- One of two arms at the sides of a robot's lift frame; each holds a pivot of the tilting work head.
- Datum: the pivot's axis, which lies across the arm at mid-height; distances run rearward.
- The pivot boss is 60 in diameter and 80 long, and is welded in. Both bosses are bored in line afterwards.
- Two tubes of the frame, 80 wide and 120 high, butt against the arm's inner face at 275 and 485.
- Loads at the pivot: 16 kN along the arm when the tilt cylinder stalls, 3 kN vertically and 2.5 kN sideways.
- Both ends get welded covers.
- Spray and grit all day.
- 60 a year.

An 80 × 120 × 4 mm hollow section suits all its neighbours: the boss is as long as the tube is wide, and the frame's tubes have the same 120 mm height to weld to.

The vertical 3 kN acts 235 mm ahead of the first frame tube and bends the arm with 0.7 kNm, about 14 MPa. The 16 kN adds about 11 MPa along the arm, and about 16 MPa from entering at the inner face. The sideways 2.5 kN adds about 15 MPa. S355 has plenty in hand.

The tube is sawn to 575 mm. It starts 50 mm ahead of the pivot and ends flush with the rear frame tube. A 60.3 mm seat is milled through both walls, so the boss is welded to each of them and can't tilt. The 0.3 mm of play lets it slide in, and boring after welding takes out the error.

The model, in build123d:

```python
"""Side tube. It lies along x with its rear toward +x; the origin is at mid-length, 237.5 behind the pivot's axis.
SIDE_TUBE_FRONT, SIDE_TUBE_REAR and PIVOT_Y count rearward from the middle of the robot's mast."""

from build123d import *

RIGHT, LEFT, BACK, FRONT, UP, DOWN = (Vector(v) for v in ((1, 0, 0), (-1, 0, 0), (0, 1, 0), (0, -1, 0), (0, 0, 1), (0, 0, -1)))
CUT = Mode.SUBTRACT
ARM_TUBE = (80, 120, 4)
SIDE_TUBE_FRONT = -470
SIDE_TUBE_REAR = 105
PIVOT_Y = -420
BOSS_D = 60


def facing(point, way):
    """A place whose z axis points that way."""
    return Location(Plane(origin=point, z_dir=way))


def rounds(d, spots, way, length, mode=Mode.ADD):
    """Cylinders that start at the spots and run that way."""
    with Locations(*(facing(s, way) for s in spots)):
        Cylinder(d / 2, length, align=(Align.CENTER, Align.CENTER, Align.MIN), mode=mode)


def holes(d, spots, way, depth):
    rounds(d, spots, way, depth, CUT)


def tube_section(size, plane):
    width, height, wall = size
    with BuildSketch(plane) as sketch:
        RectangleRounded(width, height, 2 * wall)
        RectangleRounded(width - 2 * wall, height - 2 * wall, wall, mode=CUT)
    return sketch.sketch


def box_tube(size, length):
    """A hollow section along x, about the origin."""
    extrude(tube_section(size, Plane.YZ), amount=length / 2, both=True)


SIDE_TUBE_Y = (SIDE_TUBE_FRONT + SIDE_TUBE_REAR) / 2

with BuildPart() as part:
    box_tube(ARM_TUBE, SIDE_TUBE_REAR - SIDE_TUBE_FRONT)
    holes(BOSS_D + 0.3, [(PIVOT_Y - SIDE_TUBE_Y, -ARM_TUBE[0] / 2, 0)], BACK, ARM_TUBE[0])

result = part.part
```
